Two air hoses, 8 and 7 mm, must get from above an arm's end to below it, while a second arm turns underneath. The guide turns with the second arm and also stops it.

Datum: the elbow axis and the guide's lower outlet. Below, it is fixed in a foot 56 mm across, at height 0. Above, at height 250, it points into a rotary union's socket, from 28 to 14 mm off the axis; this end is free. A rubber hose, 32 mm bore and 4 mm wall, covers it and fits the socket.

The fixed arm fills heights 80 to 200. It is 120 mm wide; its corners reach 121 mm from the axis, and a brake on one side 134 mm, at screw heads that go down to height 87. The guide must meet the arm's side after 150° each way from its end. There it takes 333 N m.

Needed: 60 a year, for indoor use.

The hoses need a smooth path in one plane, out, up and back in, so this is one bent tube, S355, 32 mm outside to suit the rubber.

The stop angle fixes how far out it stands. Half the arm plus half the covered tube is 80 mm, and 80 / 162 = sin 29.6°, so a tube 162 mm from the axis stops after 150°. Its straight part then clears the brake by 8 mm. Below height 110 the lower bend leans inward, and passes the brake's lower screw heads by about 5 mm.

The stop also sets the wall. 333 N m presses it on the arm's side with 2.4 kN, 141 mm back from the axis. At the foot this bends and twists the tube to about 150 MPa with a 5 mm wall; a 2 mm wall would see about 280 MPa, too near yield for a stop. The 22 mm bore still passes both hoses side by side.

The lower bend has a 110 mm radius, the upper one 60 mm, which leaves a straight end for the socket. The tube stops 26 mm from the axis, inside the socket's mouth.

The part in build123d (millimetres):

```python
"""Hose guide."""

from build123d import *

ARM1_Z = 1813
ARM2_Z = 1646
ARM2 = 100
CLAMP2_T = 15
BELL_Z = ARM2_Z + ARM2 / 2 + CLAMP2_T
GUIDE_LOW = 22
GUIDE_D, GUIDE_WALL, GUIDE_ENDS, GUIDE_OUT, GUIDE_R = 32, 5, (18, 26), 162, (110, 60)  # the upper bend is as tight as the tube bears
HEAD_PORT = 170
GUIDE_H = ARM1_Z + HEAD_PORT - BELL_Z - GUIDE_LOW


def guide_corners(foot, head):
    return [(0, foot, 0), (0, GUIDE_OUT, 0), (0, GUIDE_OUT, GUIDE_H), (0, head, GUIDE_H)]


corners = guide_corners(*GUIDE_ENDS)
radii = GUIDE_R
d = GUIDE_D
wall = GUIDE_WALL

with BuildPart() as tube:
    with BuildLine() as path:
        FilletPolyline(*corners, radius=radii)
    with BuildSketch(Plane(corners[0], z_dir=Vector(corners[1]) - Vector(corners[0]))):
        Circle(d / 2)
        Circle(d / 2 - wall, mode=Mode.SUBTRACT)
    sweep(path=path.wire())

result = tube.part
```
